An optical filter holder, 40 mm square, is pushed by hand into a socket and must let no stray light in round itself. The socket's mouth is 41.4 mm square, in a flat metal face that extends at least 5 mm beyond it on every side. The holder has a 50 mm square flange that comes to rest 1.3 mm in front of this face. This part fills that gap and stays on the holder when it is taken out. A magnet of roughly 10 N holds the holder in place, and the seal must not push it back out. Holders are changed many times over the instrument's life. One per holder, 1,000 a year.

The gap closes and opens at every change, so the seal is soft black foam bonded behind the flange, die cut as a flat frame.

Its outside matches the 50 mm flange, with 3 mm corners. The 40.4 mm opening slips over the 40 mm body with 0.2 mm a side. That leaves a band 4.8 mm wide, of which 4.3 mm bears on the metal face beyond the socket's mouth.

The sheet is 2 mm thick and squeezed to 1.3 mm, about a third. The band's area is 860 mm², of which the 780 mm² beyond the socket's mouth is squeezed. A foam that needs 5 kPa for this squeeze pushes back with about 4 N, which leaves the magnet in charge. A stiff grade at 13 kPa would reach the magnet's 10 N, so the foam's softness has to be specified. Loss of spring-back after many changes is still to be tested.

CAD program (build123d, mm):

```python
"""Cube seal."""

from build123d import *

CUT = Mode.SUBTRACT
FOAM_T = 2
CUBE = 40


def span(size, middle=0):
    return middle - size / 2, middle + size / 2


def rounded(points, r=0):
    """A polygon; r is one corner radius, or one for each corner."""
    with BuildSketch() as sketch:
        Polygon(*points, align=None)
        for point, radius in zip(points, r if isinstance(r, tuple) else [r] * len(points)):
            if radius:
                fillet(sketch.vertices().sort_by_distance((*point, 0))[0], radius)
    face = sketch.sketch.face()
    return face if face.normal_at().Z > 0 else -face


def oblong(xs, ys, r=0, inset=0):
    (x0, x1), (y0, y1) = (xs[0] + inset, xs[1] - inset), (ys[0] + inset, ys[1] - inset)
    radii = tuple(max(v - inset, 1) if v else 0 for v in (r if isinstance(r, tuple) else [r] * 4))
    return rounded([(x0, y0), (x1, y0), (x1, y1), (x0, y1)], radii)


def prism(face, z0, z1, draft=0, mode=Mode.ADD, on=Plane.XY):
    """Extrudes the face from z0 to z1; with draft it narrows on the way."""
    face = face.moved(on.offset(z0).location)
    extrude(face if z1 > z0 else -face, abs(z1 - z0), taper=draft, mode=mode)


def block(xs, ys, zs, r=0, draft=0, mode=Mode.ADD):
    prism(oblong(xs, ys, r), *zs, draft, mode)


with BuildPart() as part:
    block(span(CUBE + 10), span(CUBE + 10), (0, FOAM_T), 3)
    block(span(CUBE + 0.4), span(CUBE + 0.4), (0, FOAM_T), mode=CUT)

result = part.part
```
